The lower five stator stages of a turbopump are all alike, and each is made of two half discs. That is ten halves per pump and 4,000 a year, so the price of this part counts.

Each half slides in sideways between finished rotor rows and turns gas downward. Measure heights from the ring under it, whose flat top runs from Ø314 to Ø324. The spacer above is cut to suit your rim, surrounds it at Ø324.1 and presses on it with about 90 kN around the circle.

Rotor blades pass at -1.5 and at +7.5, out to Ø310. The rotor's hub is Ø208. It spins clockwise from above, with its blades' upper edges leading and mostly at 20° to the horizontal. If levitation fails it drops 0.2 mm. The rotor runs at up to 110 °C and loses its heat mainly by radiating it to parts like this one. Process gas is corrosive.

At 4,000 a year a stamping die pays for itself, and the blades are low enough to come out of flat sheet. I use 0.8 mm 5052-H32, a grade that takes the bend, with an inside radius of one thickness.

Each half has 21 vanes. A vane is slit free on three sides and pressed up 24°, leaning against the rotor's blades. It is 42 mm long radially and its edge reaches 5.8 mm. That leaves 1.7 mm to the row above, with 1.5 mm to the row below.

The windows are 13.5 mm wide. At their inner ends 3 mm of sheet stays between them, enough to hold the disc together in the die. The bore of Ø212 clears the hub by 2 mm.

The windows stop at about Ø309, so the pinched rim from Ø314 to Ø323.4 is unbroken. It sees 90,000 / 4,706 = 19 MPa. Black nickel protects the sheet and takes up the rotor's heat.

CAD program (FreeCAD, mm):

```python
"""Sheet stator. Half a disc of sheet; each vane is slit free on three sides and pressed up"""

from math import cos, radians, sin

import FreeCAD as App
import Part
from FreeCAD import Vector

STATOR_R = 161.7
SHEET_T = 0.8
SHEET_IN = 106
VANES, VANE_R, VANE_W, VANE_L, VANE_RISE, SLIT = 21, 132.5, 44, 13.5, 24, 1
VANE_BEND = radians(VANE_RISE) * 1.38 * SHEET_T
SPLIT = 0.1  # each half stops short of the middle
Z = Vector(0, 0, 1)


def bend_point(radius, angle):
    """Point on the bend at the vane's root, at an angle in degrees from its start."""
    a = radians(angle)
    return Vector(
        VANE_R - VANE_W / 2 + SLIT,
        -VANE_L / 2 + radius * sin(a),
        2 * SHEET_T - radius * cos(a),
    )


# Vane, on the x axis
top = [bend_point(SHEET_T, a) for a in (0, VANE_RISE / 2, VANE_RISE)]
bottom = [bend_point(2 * SHEET_T, a) for a in (0, VANE_RISE / 2, VANE_RISE)]
rise = Vector(0, cos(radians(VANE_RISE)), sin(radians(VANE_RISE)))
blade = rise * (VANE_L - SLIT - VANE_BEND)
outline = Part.Wire([
    Part.Arc(*top).toShape(),
    Part.makeLine(top[2], top[2] + blade),
    Part.makeLine(top[2] + blade, bottom[2] + blade),
    Part.makeLine(bottom[2] + blade, bottom[2]),
    Part.Arc(*reversed(bottom)).toShape(),
    Part.makeLine(bottom[0], top[0]),
])
vane = Part.Face(outline).extrude(Vector(VANE_W - 2 * SLIT, 0, 0))
opening = Part.makeBox(
    VANE_W, VANE_L, SHEET_T, Vector(VANE_R - VANE_W / 2, -VANE_L / 2, 0)
)

# Half disc
piece = Part.makeCylinder(STATOR_R, SHEET_T).cut(Part.makeCylinder(SHEET_IN, SHEET_T))
piece = piece.common(
    Part.makeBox(2 * STATOR_R + 2, STATOR_R + 1, SHEET_T + 2, Vector(-STATOR_R - 1, SPLIT, -1))
)

angles = [(i + 0.5) * 180 / VANES for i in range(VANES)]
piece = piece.cut([opening.rotated(Vector(), Z, a) for a in angles])
piece = piece.multiFuse([vane.rotated(Vector(), Z, a) for a in angles])

result = piece.removeSplitter()
Part.show(result)
```
